- Raises support pins under a circuit board, then lifts the two belt beds that clamp the board's edges.
- 800 a year.
- Datum: centre of the piston plate's top face. x runs across the board, y along it.
- Piston plate: 44 (x) by 110 (y), two M8 threads at y = ±19.5. Stroke 25 mm, force up to 400 N.
- The beds' lifters are 3 mm sheets, 260 long in y. One stands at x = 148.5. The other is moved between x = -148.5 and 111.5 to suit the board. Both hang 28 mm above the datum and must be met after 20 mm of stroke.
- A fixed conveyor rail has its face at x = 155. Legs of the movable rail pass over the area beyond y = ±240.
- Support pins with magnetic feet, 22 mm across, are set by hand anywhere under the board.

The magnetic pins decide the material: the table has to be steel. I laser-cut it from S235 plate and zinc it. The lifters hang 28 mm up and must be met after 20 mm, so the plate is 8 mm thick.

Its middle is 304 mm wide and 270 mm long, which reaches under both lifters and leaves 3 mm to the fixed rail. The rest is 264 mm wide and runs to y = ±228, which leaves 12 mm to the moving legs.

The worst load is a narrow board, when both lifters press on the same side. Then 400 N act about 108 mm outside the piston plate. Even if only the piston plate's 110 mm of width carried it, that gives 43,000 / 1,173 = 37 MPa.

The movable lifter crosses the fixing screws, so their holes are countersunk to 18.5 mm and the heads lie just below the face.

The part in CadQuery (millimetres):

```python
"""Lift table. Heights are from the floor: the datum, the piston plate's top face, lies at z = 800."""

import cadquery as cq

TABLE_Z = (800, 808)
TABLE_SINK = 18.5
CLEARANCE = {3: 3.4, 4: 4.5, 5: 5.5, 6: 6.6, 8: 9, 16: 16.5}
CYLINDERS = {32: (112, 48, 62, 80, 12, 44, 78, 39), 40: (120, 54, 94, 116, 12, 44, 86, 47), 50: (148, 64, 84, 107, 16, 60, 110, 54)}


def both(half):
    return (-half, half)


def plate(width, length, r):
    return (
        cq.Workplane("XY", origin=(0, 0, TABLE_Z[0]))
        .rect(width, length)
        .extrude(TABLE_Z[1] - TABLE_Z[0])
        .edges("|Z")
        .fillet(r)
    )


def cylinder_holes(bore):
    return [(0, y) for y in both(CYLINDERS[bore][-1] / 2)]


part = plate(2 * 132, 2 * 228, 8).union(plate(2 * 152, 2 * 135, 8))
part = (
    part.faces(">Z")
    .workplane(origin=(0, 0, TABLE_Z[1]))
    .pushPoints(cylinder_holes(32))  # ISO 10642 heads lie under the face that the bed lifters cross
    .cskHole(CLEARANCE[8], TABLE_SINK, 90)
)

result = part
```
